At the front of a floor scrubber, one arm on each side reaches forward from the chassis to carry the removable nose cover, which holds a safety scanner whose pitch must repeat each time, and to prop the water tank's overhang. In mm ahead of the drive axle and above the floor: the chassis cheek that the arm lies against ends at 150 ahead and spans 178 to 220 high, with 6 mm dowel holes at 88 and 135 ahead, 195 high; the tank's flat underside is at 330 high from 262 ahead; the nose slides on from the front, with a 10 mm round pin at 358 ahead, 262 high, and an M8 knob screw, which passes an 8.4 mm sleeve in the nose, at 495 ahead, 298 high. Each arm takes about 150 N from the tank and 20 N from the nose; the right one also holds a plug box (two M4 screws 48 apart, centred 400 ahead, 298 high) and a cable tie near 288 ahead; 200 a year.

Everything lies in one upright plane, so the arm is a single profile, laser-cut from 8 mm S235. Two reamed dowel holes place it on the cheek for welding, because the scanner's pitch depends on its angle.

A shoulder about 55 mm long at 330 high meets the tank. The tip is tapped M8 for the knob. The nose's pin slides into a jaw 10.2 mm high that is open to the front. Its 0.2 mm of play, and the 0.4 mm of the knob's screw in its sleeve 137 mm away, let the nose pitch by up to 0.6 / 137, or about 0.25°. That shifts the scanner's beam by up to 4.4 mm in height for each metre ahead, so the arm alone doesn't make the pitch repeat. The nose's front must be pressed down while both knobs are tightened: its sleeves then rest on the screws and its pins bear up against the jaws, the same way each time.

The weakest section is where the arm leaves the cheek, 26 mm high. There 150 N × 142 mm + 20 N × 345 mm is 28 N m, which gives 31 MPa. Both arms have the tapped holes for the plug box and the two holes for the cable tie, so one part serves left and right.

The model, in FreeCAD:

```python
"""Nose arm. Two dowels place it for welding. Its shoulder carries the solution tank's overhang, its jaw takes a pin of the nose, and its tip the knob."""

import math
import FreeCAD as App
import Part
from FreeCAD import Vector

SIDES = (-1, 1)
LEFT = Vector(1, 0, 0)
REAR = Vector(0, 1, 0)
FAR = 900  # bounds the tank's side view, well clear of the arm

CHASSIS_TOP = 220
UNDERSIDE = [(-FAR, 330), (-215, 330, 130), (-85, CHASSIS_TOP, 30), (470, CHASSIS_TOP, 120), (625, 275, 120), (690, 440), (690, FAR), (-FAR, FAR)]
NOSE_ARM_T = 8
NOSE_PIN, NOSE_SLOT, ARM_DOWELS = (-358, 262), 10.2, [(-135, 195), (-88, 195)]  # these set the pitch of the front scanner
KNOB_Y = -495
KNOB_Z = 298
PLATE_T = 5
CHASSIS_HALF = 200
ARM_TIE = (-288, 265)
ARM_OUTER = CHASSIS_HALF - PLATE_T  # the nose arms lie inside the cheeks, away from the tyres
SOCKET_BOX = Vector(NOSE_ARM_T - ARM_OUTER, -400, KNOB_Z)
SOCKET_BOX_EARS = [SOCKET_BOX + REAR * (s * 24) for s in SIDES]


def rounded_edges(corners, x):
    """Lines and tangent arcs through corners (y, z, radius), in the plane at x."""
    points, stops = [Vector(x, c[0], c[1]) for c in corners], []
    for k, (p, corner) in enumerate(zip(points, corners)):
        back = (points[k - 1] - p).normalize()
        go = (points[(k + 1) % len(points)] - p).normalize()
        half = back.getAngle(go) / 2
        radius = corner[2]
        reach, rise = radius / math.tan(half), radius / math.sin(half) - radius
        stops.append((p + back * reach, p + (back + go).normalize() * rise, p + go * reach))
    edges = []
    for k, stop in enumerate(stops):
        edges.append(Part.Arc(*stop).toShape())
        edges.append(Part.LineSegment(stop[-1], stops[(k + 1) % len(stops)][0]).toShape())
    return edges


def outline(corners, x):
    """The face inside anticlockwise corners."""
    return Part.Face(Part.Wire(rounded_edges(corners, x)))


def drills(points, d):
    """Cylinders along x, right through the arm, at points (y, z)."""
    return [Part.makeCylinder(d / 2, NOSE_ARM_T + 2, Vector(-NOSE_ARM_T / 2 - 1, y, z), LEFT) for y, z in points]


y, top, low = NOSE_PIN[0], NOSE_PIN[1] + NOSE_SLOT / 2, NOSE_PIN[1] - NOSE_SLOT / 2
jaw = [(y - 34, KNOB_Z - 18, 8), (y - 12, top, 8), (y + 8, top, 2), (y + 8, low, 2), (y - 12, low, 4), (y - 20, low - 6, 3), (y - 16, low - 14, 3), (y + 70, low - 14, 20)]
shoulder = [(-262, UNDERSIDE[0][1], 6), (-322, UNDERSIDE[0][1], 6), (-338, KNOB_Z + 16, 10)]
profile = outline([(-75, 182, 4), (-75, 208, 4), (-160, 208, 20), *shoulder, (KNOB_Y - 20, KNOB_Z + 16, 12), (KNOB_Y - 20, KNOB_Z - 16, 12), *jaw, (-185, 182, 40)], -NOSE_ARM_T / 2)
arm = profile.extrude(LEFT * NOSE_ARM_T)
holes = [
    *drills([(KNOB_Y, KNOB_Z)], 8),
    *drills([(ARM_TIE[0], ARM_TIE[1] + s * 6) for s in SIDES], 6.5),
    *drills([(e.y, e.z) for e in SOCKET_BOX_EARS], 4),
    *drills(ARM_DOWELS, 6),
]
arm = arm.cut(holes)

result = arm
Part.show(result)
```
